An upright vessel behind a screw compressor stores its oil and separates it from the air. This part is the vessel's round wall.

- Datum: the top face of the steel foot plate, which is at least 182 mm across.
- Lid: 180 mm round, its shoulder 263 mm above the datum; a spigot of 161.2 mm reaches 3 mm down into the wall.
- Once the lid is on, nobody can reach the inside. The joints are permanent and must be tight.
- Two threaded steel sockets, each with a 26 mm pilot and a 30 mm shoulder: the level glass in front, 100 mm up, and the oil outlet at the left, 28 mm up.
- At least 2 l of oil up to the middle of the glass.
- Pressure up to 14 bar, oil up to 110 °C.
- The firm builds 800 vessels a year.

Pipe would come round, but 170 mm is no stock size: the nearest, 168.3 x 4 mm, has a 160.3 mm bore, too narrow for the lid's spigot. So I take 4 mm P355 plate, rolled to 170 mm outside, 263 mm long. Its lengthwise butt weld goes through the whole wall, lies at the rear right, clear of both holes, and is ground flush inside where the spigot enters. Then the wall is rolled round once more, faced, bevelled and given two holes. Its 162 mm bore holds π/4 · 162² · 100 = 2.06 l up to the glass, and takes the lid's spigot with 0.4 mm to spare all round.

At 14 bar the hoop stress is 1.4 · 162/(2 · 4) = 28 MPa. Beside the socket holes it may reach three times that, 85 MPa, still far below the steel's 355 MPa yield.

Both ends are welded. As the lid's seam can only be reached from outside, the ends have a 3 mm bevel. It leaves a 1 mm land, so the weld goes through the whole wall.

The two holes are 26.5 mm wide. The sockets' pilots drop in with 0.25 mm of play, and their shoulders rest on the wall while they are welded.

CAD program (build123d, mm):

```python
"""Vessel shell. Both ends are bevelled for welds through the whole wall; the foot's is also welded from inside, before the lid goes on.
Origin on the vessel's axis, in the underside of the 20 mm foot plate: heights here are 20 more than from the brief's datum."""

from collections import namedtuple
from build123d import *

X, Y, Z = Vector(1, 0, 0), Vector(0, 1, 0), Vector(0, 0, 1)


def on(point, z_dir=Z, x_dir=None):
    """The place at a point whose z axis runs along z_dir."""
    z_dir = Vector(z_dir).normalized()
    x_dir = x_dir if x_dir is not None else Y if abs(z_dir.X) > 0.5 else X
    return Plane(Vector(point), x_dir, z_dir).location


SOCKET_PILOT = 26
VESSEL_D = 170
VESSEL_WALL = 4
VESSEL_FOOT_T = 20
VESSEL_H = 300
VESSEL_LID_T = 20
LID_SPIGOT = 3
WELD_BEVEL = 3
VESSEL_TOP = VESSEL_H - VESSEL_LID_T + LID_SPIGOT
SIGHT_Z = 120
VESSEL_PORTS = {"glass": (-Y, SIGHT_Z), "oil": (-X, 48)}


def boss(d, points, way, length, mode=Mode.ADD):
    add([Solid.make_cylinder(d / 2, length, Plane(on(p, way))) for p in points], mode=mode)


def bore(d, points, way, depth):
    """Through holes, or blind ones with a flat floor."""
    boss(d, points, way, depth, Mode.SUBTRACT)


Cut = namedtuple("Cut", "kind d points way depth pitch", defaults=(0,))


def sunk(d, points, way, depth):
    return [Cut("flat", d, points, way, depth)]


def machine(holes):
    for kind, d, points, way, depth, _ in holes:
        tip = {"drill": [(d / 2, depth), (0, depth + 0.3 * d)], "chamfer": [(d / 2, depth), (0, depth)]}.get(kind)
        if tip:
            mouth = d / 2 + depth * (kind == "chamfer")
            hole = Solid.revolve(Face(Wire.make_polygon([(r, 0, z) for r, z in [(0, 0), (mouth, 0), *tip]])), 360, Axis.Z)
            add([on(p, way) * hole for p in points], mode=Mode.SUBTRACT)
        else:
            bore(d, points, way, depth)


def turned(profile, mode=Mode.ADD):
    """A closed profile of (radius, z), turned about z."""
    revolve(Face(Wire.make_polygon([(r, 0, z) for r, z in profile])), Axis.Z, mode=mode)


def stepped(z, *steps, edge=0.5):
    """A round from z upward through steps of (diameter, end), its outer edges broken."""
    radii, profile = [0, *(d / 2 for d, _ in steps), 0], [(0, z)]
    for before, r, after, (_, end) in zip(radii, radii[1:], radii[2:], steps):
        profile += [(r - edge, z), (r, z + edge)] if 0 < edge < r - before else [(r, z)]
        profile += [(r, end - edge), (r - edge, end)] if 0 < edge < r - after else [(r, end)]
        z = end
    turned([*profile, (0, z)])


def hollow(d, z0, z1):
    bore(d, [(0, 0, z0)], Z, z1 - z0)


SHELL_PORTS = [cut for way, z in VESSEL_PORTS.values() for cut in sunk(SOCKET_PILOT + 0.5, [way * (VESSEL_D / 2) + Z * z], -way, 2 * VESSEL_WALL)]

with BuildPart() as p:
    stepped(VESSEL_FOOT_T, (VESSEL_D, VESSEL_TOP), edge=WELD_BEVEL)
    hollow(VESSEL_D - 2 * VESSEL_WALL, 0, VESSEL_H)
    machine(SHELL_PORTS)

result = p.part
```
